This part is the fixed core of a small outrunner motor: it sits on a drone's arm, holds the wound stator and both shaft bearings, and passes 14 N of upward thrust and 0.2 N m of torque into four M3 screws on a 16 mm circle, which reach 3 mm above the arm. Heights from the arm's face: the stator, bore 11 mm, lies from 6.2 to 13.2, its coils hang down to 4.8, and the rotor's lower rim, 23 mm inside and 28 outside, spins at 3.9. The two bearings are 4 x 9 x 4 mm; the upper one ends level with the stator's top, and the lower one needs 2 mm beneath it for the shaft's O-ring, washer and screw, whose head sinks 0.7 mm into a 7 mm hole in the arm. Three 1.8 mm wires come down side by side, 8.6 mm from the axis and midway between two of the screws, and 4,000 bases are needed a year.

Both bearings and the stator must share one axis, so I turn the tube and its bores from 7075 aluminium, then mill the foot and anodise the part.

The tube is 10.96 mm outside, which leaves 0.04 mm for the stator's adhesive, and a 12.6 mm shoulder sets the stator's height. Each bearing is pressed into an 8.99 mm seat. A step bored to 7.8 mm keeps the two apart, and thrust pulls the lower bearing up against it.

The foot is a cross, 24 mm over its legs and 3.5 mm thick. Its top passes 0.4 mm under the spinning rim and gives the screws 3 mm of thread. Torque puts only 0.2 / (4 x 0.008) = 6 N on each screw.

The wires drop between two legs. The 5.5 mm fillets at the cross's centre stiffen it and still clear the wires by about 0.7 mm.

The model, in build123d:

```python
"""Motor base."""

import math
from build123d import *

MOTOR_CIRCLE = 16
BASE_D, BASE_T, BASE_LEG_W, BASE_WEB_R, TUBE_D, TUBE_SHOULDER_D, BEARING_STEP_D = 24, 3.5, 6, 5.5, 11, 12.6, 7.8
BEARING_D = 9
BEARING_W = 4
BEARING_PRESS = 0.01
LOWER_BEARING_Z = 2
STATOR_H = 7
STATOR_Z = 6.2
STATOR_TOP = STATOR_Z + STATOR_H
GLUE_PLAY = 0.04


def profile(corners, plane=Plane.XY):
    """A face from corners with radii."""
    with BuildSketch() as face:
        Polygon(*[c[:2] for c in corners], align=None)
        for x, y, radius in (c for c in corners if len(c) > 2 and c[2]):
            fillet(face.vertices().sort_by_distance((x, y, 0))[0], radius)
    flat = face.sketch.face()
    return plane * (flat if flat.normal_at().Z > 0 else -flat)


def polar(radius, angle):
    return radius * math.cos(math.radians(angle)), radius * math.sin(math.radians(angle))


MOTOR_HOLES = [polar(MOTOR_CIRCLE / 2, angle) for angle in range(45, 360, 90)]

with BuildPart() as base:
    with BuildSketch() as cross:
        for angle in (45, -45):
            SlotOverall(BASE_D, BASE_LEG_W, rotation=angle)
        fillet(cross.vertices().sort_by_distance((0, 0, 0))[:4], BASE_WEB_R)
    extrude(amount=BASE_T)
    tube = (TUBE_D - GLUE_PLAY) / 2
    revolve(profile([(0, BASE_T), (TUBE_SHOULDER_D / 2, BASE_T), (TUBE_SHOULDER_D / 2, STATOR_Z), (tube, STATOR_Z), (tube, STATOR_TOP - 0.3), (tube - 0.3, STATOR_TOP), (0, STATOR_TOP)], Plane.XZ), Axis.Z)
    seat, step, low, high = (BEARING_D - BEARING_PRESS) / 2, BEARING_STEP_D / 2, LOWER_BEARING_Z + BEARING_W, STATOR_TOP - BEARING_W
    revolve(profile([(0, 0), (seat + 0.3, 0), (seat, 0.3), (seat, low), (step, low), (step, high), (seat, high), (seat, STATOR_TOP - 0.2), (seat + 0.2, STATOR_TOP), (0, STATOR_TOP)], Plane.XZ), Axis.Z, mode=Mode.SUBTRACT)
    with Locations(*MOTOR_HOLES):
        Hole(3 / 2)  # M3

result = base.part
```
